Under the cone burr of a coffee grinder, something must sweep the grounds out through an 18 mm wide port in the chamber's side wall. The chamber is 54.1 mm across at its floor, and the burr's underside is 8 mm above that floor. The drive shaft, 12 mm in diameter, has two flats 10 mm apart from 0.5 mm above the floor up to 7.7 mm, where a fixed shim 15 mm across lies over it; below the flats it is round and forms a shoulder. It turns at 450 rpm and can give 2 N m if something jams. The part touches food, runs dry, and is needed 60,000 times a year.

I mould the wheel in acetal, which is tough, slides dry and suits food contact.

It rests on the shaft's shoulder, 0.5 mm over the floor, and is 7 mm high, which leaves 0.2 mm under the shim. A disc 2.2 mm thick and 53.1 mm across catches the falling grounds. It clears the chamber's wall by 0.5 mm.

Six blades, 2.2 mm thick, stand on the disc and end 0.7 mm below the burr. At 450 rpm, 45 of them pass the port each second, so coffee has little time to build up.

The bore copies the shaft with 0.2 mm of play, 12.2 mm by 10.2 mm. In a jam, 2 N m presses on the flats with about 20 MPa on average and twice that at the edges, below acetal's yield of about 65 MPa.

The model, in FreeCAD:

```python
"""Paddle wheel. z = 0 is its underside, 0.5 above the chamber's floor; FLOOR_T and BURR_Z are heights from that floor's underside."""

import math

import FreeCAD as App
import Part
from FreeCAD import Vector

DRAFT = 0.6

FLOOR_T = 4
BURR_Z = 12
SHAFT_D = 12
SHAFT_FLATS = 10
CHAMBER_R = 27.25


def post(d, z0, z1, draft=DRAFT):
    """Round boss, d across at z0 and drafted toward z1."""
    inset = (z1 - z0) * math.tan(math.radians(draft))
    return Part.makeCone(d / 2, d / 2 - inset, z1 - z0, Vector(0, 0, z0))


def flatted(d, flats, z0, z1):
    r = d / 2
    y = flats / 2
    x = math.sqrt(r**2 - y**2)
    plan = Part.Wire([
        Part.Arc(Vector(x, -y, z0), Vector(r, 0, z0), Vector(x, y, z0)).toShape(),
        Part.LineSegment(Vector(x, y, z0), Vector(-x, y, z0)).toShape(),
        Part.Arc(Vector(-x, y, z0), Vector(-r, 0, z0), Vector(-x, -y, z0)).toShape(),
        Part.LineSegment(Vector(-x, -y, z0), Vector(x, -y, z0)).toShape(),
    ])
    return Part.Face(plan).extrude(Vector(0, 0, z1 - z0))


def drafted_bar(x0, x1, width, z0, z1, draft=DRAFT):
    """Bar along x, centred on y = 0, full size at z0 and drafted toward z1."""
    inset = (z1 - z0) * math.tan(math.radians(draft))
    w = width / 2
    # a wedge narrows along its y, so it is stood up to narrow along z
    bar = Part.makeWedge(
        x0, z0, -w, -w + inset, x0 + inset,
        x1, z1, w, w - inset, x1 - inset,
    )
    bar.rotate(Vector(0, 0, 0), Vector(1, 0, 0), 90)
    return bar


h = BURR_Z - FLOOR_T - 1

blade = drafted_bar(16 - 20.5 / 2, 16 + 20.5 / 2, 2.2, 2.2, h - 0.2)
blades = [blade.rotated(Vector(0, 0, 0), Vector(0, 0, 1), i * 60) for i in range(6)]

paddle = (
    post(2 * CHAMBER_R - 1.4, 0, 2.2)
    .multiFuse([post(SHAFT_D + 4.5, 2.2, h)] + blades)
    .cut(flatted(SHAFT_D + 0.2, SHAFT_FLATS + 0.2, 0, h))
    .removeSplitter()
)

result = paddle
Part.show(result)
```
